Workshop dust and splashes must not creep under the plastic bezel of a machine controller, which is clamped on a painted steel face by small M3 screws. Design the seal between the two. Datum: centre of the cut-out, steel face.

- Cut-out in the steel: 166 × 96.
- A collar on the bezel, 165.8 × 95.8, enters the cut-out.
- The bezel's outer rim bears directly on the steel; inside it measures 176 × 106.
- Between rim and collar runs a rib, 172 × 102 over its outside and 1.2 wide. Its tip stops 2 mm above the steel.
- The seal must stay in place while the bezel is fitted.
- Yearly need: 600.

Small screws can press only a soft seal, so this is closed-cell foam, which also keeps water from soaking through. It is self-adhesive and goes on the steel face first.

The ring measures 175 × 105 outside and 166 × 96 inside. It is 4.5 wide, with 0.5 clearance to the rim, and the rib lands close to the middle of that width.

At 3 mm thick it is pressed to 2 mm under the rib, a squeeze of one third. The bezel's rim is the stop, so tightening the screws harder does not crush the foam. The narrow rib loads only a line of it, which keeps the force low.

A steel-rule die cuts the ring in one stroke. It is a cheap tool for a flat shape, and the R3 corners are easy to bend into the rule.

The part in FreeCAD (millimetres):

```python
"""Bezel gasket. It lies between the bezel's rim and its collar; the rim is its stop."""

import FreeCAD as App
import Part
from FreeCAD import Vector

BEZEL_W = 180
BEZEL_H = 110
BEZEL_WALL = 2.5
CUTOUT_W = 166
CUTOUT_H = 96
GASKET, GASKET_R = (BEZEL_W - 2 * BEZEL_WALL, BEZEL_H - 2 * BEZEL_WALL), 3
GASKET_T = 3


def oblong(w, h, r, t):
    """A centred block of thickness t, with its upright edges rounded."""
    box = Part.makeBox(w, h, t, Vector(-w / 2, -h / 2, 0))
    upright = [e for e in box.Edges if e.BoundBox.ZLength > t / 2]
    return box.makeFillet(r, upright)


gasket = oblong(*GASKET, GASKET_R, GASKET_T)
gasket = gasket.cut(oblong(CUTOUT_W, CUTOUT_H, GASKET_R, GASKET_T))

result = gasket
Part.show(result)
```
